A robotic mower's outer body floats on four upright coil springs. This part joins the top of one spring to the body.
- Datum: underside of the body's deck, on the spring's axis.
- Deck: 3 mm thick, with a slot 14.1 x 12.2 mm centred on the axis.
- Spring: 12 mm outside, 1.4 mm wire; its end lies 14.5 below the datum.
- It carries a quarter of a 2.3 kg body, about 6 N, and sways up to 8 mm with it.
- When the body is lifted, it pulls the spring up with up to 4.5 N and must not come off either neighbour.
- The body is pressed on from above, all four points at once and out of sight. It must come off again for repair.
- Wet, dirty, in frost and heat.
- 400,000 a year.

Acetal suits a part that must snap, spring back and stay springy when wet. It is moulded, with slides for the undersides of the barbs.

- **To the spring:** a spigot of 9.44 mm goes into the coil's 9.2 mm bore, 6 mm deep behind a short cone. The end coils then grip it with an estimated 20 N, well over the 4.5 N pull; a test must confirm it.
- **Carrying:** two upright wings, 3.2 mm thick, have shoulders under the deck. Their narrower tips stand in the slot and centre the body.
- **Holding:** two prongs, 11 mm wide and 1.9 thick, end in barbs 0.7 mm proud, with 0.2 mm of play over the deck. Going through, they bend 0.65 mm over a length of 12.7: 1.5 x 1.9 x 0.65 / 12.7² = 1.1 % strain, easy for acetal.
- **Blind fitting:** the prongs' sloping tips start only 0.65 mm inside the slot's edges, and the wings' tips 0.5 mm. They stand on a free spring, and a lean of 1° moves the prongs' tips, 57 mm above its foot, by 1 mm: 0.35 mm too far for a slot with a plain edge. So the body's designer is asked for a bevel of 2 x 2 mm all round the slot's lower edge; without it, blind fitting isn't assured. With it, a head up to 0.5 + 2 = 2.5 mm off, which is a lean of 2.5°, still finds the slot. The upper 1 mm of the deck keeps the slot's size and centres the body. The wings' shoulders reach 12.8 mm from the axis and the bevel 8.1, so each still bears on 4.7 mm of the deck. A trial with all four heads must confirm it.
- **Repair:** squeezed together, the prongs let the body go.

The part in build123d (millimetres):

```python
"""Mount head. Its wings carry the body's deck, and its two barbs catch over it.

The origin lies on the spring's axis, 155.5 below the deck's underside; z points up.
"""

import math
from build123d import *

DRAFT, FINE = math.tan(math.radians(1)), math.tan(math.radians(0.6))
SIDES = (1, -1)
SIDE = Plane.YZ  # sketches in y and z; heights on it are x
FRONT = Plane.XZ  # sketches in x and z; heights on it are -y
BARB = 0.7
SNAP_PLAY = 0.2
DECK_Z = (155.5, 158.5)  # the body's slot needs a bevel of 2 all round its lower edge, to find the tips
POST_SPRING_Z = (108, 141)
HEAD_D = 14
HEAD_ROOT_Z, PRONG_W, SPIGOT_LONG = 146, 11, 6
POST_SPRING = dict(outer=12, wire=1.4, active_coils=13, free_length=35, fitted_length=POST_SPRING_Z[1] - POST_SPRING_Z[0])
SPIGOT_R = POST_SPRING["outer"] / 2 - POST_SPRING["wire"] + 0.12  # the end coils grip it with an estimated 20 N, against a pull of up to 4.5 N


def outline(points, z=0.0, grow=0.0):
    """A polygon of corners (x, y, radius), counter-clockwise, with its sides moved out by grow."""
    corners = []
    for a, b, c in zip([points[-1], *points], points, [*points[1:], points[0]]):
        at = Vector(b[0], b[1], z)
        u, v = (at - Vector(a[0], a[1], z)).normalized(), (Vector(c[0], c[1], z) - at).normalized()
        turn = math.atan2(u.cross(v).Z, u.dot(v))
        out = Vector(u.Y + v.Y, -u.X - v.X).normalized()
        at += out * (grow / math.cos(turn / 2))
        r = b[2] + grow * math.copysign(1, turn) if len(b) > 2 and b[2] else 0
        reach = r * abs(math.tan(turn / 2))
        corners.append((at - u * reach, at - out * math.copysign(r / math.cos(turn / 2) - r, turn), at + v * reach, r))
    edges = []
    for (start, mid, end, r), after in zip(corners, [*corners[1:], corners[0]]):
        edges += [Edge.make_three_point_arc(start, mid, end)] if r else []
        edges += [Edge.make_line(end, after[0])] if (after[0] - end).length > 1e-4 else []
    return Wire(edges)


def prism(points, z0, z1, grow=0.0, draft=DRAFT, on=Plane.XY):
    """An outline drawn from z0 to z1, narrowing on its way by draft (a negative one widens it)."""
    if not draft:
        return on * Solid.extrude(Face(outline(points, z0, grow)), (0, 0, z1 - z0))
    return on * Solid.make_loft([outline(points, z0, grow), outline(points, z1, grow - draft * abs(z1 - z0))], ruled=True)


def post(x, y, z0, z1, d, draft=DRAFT, on=Plane.XY):
    """A round post or hole, d across at z1 and wider by draft toward z0."""
    base = Plane((x, y, z0), z_dir=(0, 0, z1 - z0))
    high = abs(z1 - z0)
    return on * (Solid.make_cone(d / 2 + draft * high, d / 2, high, base) if draft else Solid.make_cylinder(d / 2, high, base))


def turned(points, on=Plane.XY):
    """A profile of corners (r, z, radius), revolved about z."""
    return on * Solid.revolve(Plane.XZ * Face(outline(points)), 360, Axis.Z)


def box(x0, x1, y0, y1, r=0.0):
    (x0, x1), (y0, y1) = sorted((x0, x1)), sorted((y0, y1))
    return [(x0, y0, r), (x1, y0, r), (x1, y1, r), (x0, y1, r)]


z, r, catch = POST_SPRING_Z[1], HEAD_D / 2, DECK_Z[1] + SNAP_PLAY
with BuildPart() as head:
    add(turned([(0, z - SPIGOT_LONG - 1), (SPIGOT_R - 0.6, z - SPIGOT_LONG - 1), (SPIGOT_R, z - SPIGOT_LONG), (SPIGOT_R, z), (r - 0.05, z), (r + 0.1, HEAD_ROOT_Z), (r - 2.2, HEAD_ROOT_Z), (r - 2.4, z + 2.5), (2, z + 2.5), (1.9, z + 1 - SPIGOT_LONG), (0, z + 1 - SPIGOT_LONG)]))
    add(prism(box(-r, r, -13, 13, 2), HEAD_ROOT_Z - 2.5, HEAD_ROOT_Z, 0, 0) - post(0, 0, 140, 150, HEAD_D - 3, 0))
    for s in SIDES:
        prong = [(r - 1.9, HEAD_ROOT_Z), (r, HEAD_ROOT_Z), (r, catch), (r + BARB, catch), (r + BARB, catch + 0.8), (r - 0.6, catch + 4.5), (r - 1.6, catch + 4.5)]
        add(prism([(s * x, h) for x, h in prong[::s]], -PRONG_W, PRONG_W, 0, 0, FRONT) & prism(box(-10, 10, -PRONG_W / 2, PRONG_W / 2), HEAD_ROOT_Z, 170, 0, FINE))
        wing = [(4.8, HEAD_ROOT_Z), (13, HEAD_ROOT_Z), (12.8, DECK_Z[0]), (6.05, DECK_Z[0]), (6, catch), (5.6, catch + 1.5), (4.9, catch + 1.5)]
        add(prism([(s * y, h) for y, h in wing[::s]], -2, 2, 0, 0, SIDE) & prism(box(-1.6, 1.6, -20, 20), HEAD_ROOT_Z, 170, 0, FINE))

result = head.part
```
